Background: small locking levers in a server slide swing on pivots fixed in thin steel webs. Design the pivot.

- The lever is 3.0 mm thick with a 5.3 mm bore, and must swing freely and stay on.
- The web is 1.2 mm thick. Another part slides or lies against its far side, so nothing may stand proud there.
- Above the web there is 3.8 mm of height.
- A lever's hub is 9.8 mm across; other parts pass just outside it.
- The end stop's blow reaches the pivot as about 300 N, sideways, at the lever's mid-thickness.
- It is fitted once, on a line without welding, and never removed.
- Three to a rail: 360,000 a year.

A shouldered rivet does the whole job in one piece: head, bearing and fixing. At 360,000 a year it is cold headed from soft C10C wire, which also lets the tail be flared.

The shoulder is 5.2 mm in diameter for the 5.3 mm bore, and 3.1 mm long for the 3.0 mm lever. However hard the tail is set, the lever keeps 0.1 mm of end play. The head is 7 mm across and 0.6 mm thick, which makes 3.7 mm in all under the 3.8 mm limit, and it stays inside the hub's outline.

The tail is 4 mm, leaving a 0.6 mm step all round to seat on the web. It flares to 5.4 mm in a countersink and finishes flush. Under 300 N the tail bends by 300 × 1.5 = 450 N mm. With a section modulus of 6.3 mm³ that is 72 MPa, low for this steel.

The part in OpenSCAD (millimetres):

```openscad
// Pawl rivet.

$fn = 96;

MEMBER_T = 1.2;
PAWL_T = 3;
AXLE_D = 5.2;
AXLE_TAIL = 4;
AXLE_SINK = 5.4;
POST_L = PAWL_T + 0.1;
POST_HEAD = [7, 0.6];
HEAD_FILLET = 0.3;

// A tail, set flush in its countersink at z.
function flared(z, d, sink) =
    [[d / 2, z - (sink - d) / 2], [sink / 2, z], [0, z]];

// Head and shoulder, drawn head down (toward -z); z = 0 bears on the member's web.
function post_head(shoulder, tail) =
    let (top = -POST_L - POST_HEAD[1], r = HEAD_FILLET)
    [
        [0, top],
        for (a = [-90 : 7.5 : 0])
            [POST_HEAD[0] / 2 - r + r * cos(a), top + r + r * sin(a)],
        [POST_HEAD[0] / 2, -POST_L],
        [shoulder / 2, -POST_L],
        [shoulder / 2, 0],
        [tail / 2, 0],
    ];

profile = concat(post_head(AXLE_D, AXLE_TAIL), flared(MEMBER_T, AXLE_TAIL, AXLE_SINK));

rotate_extrude()
    polygon(profile);
```
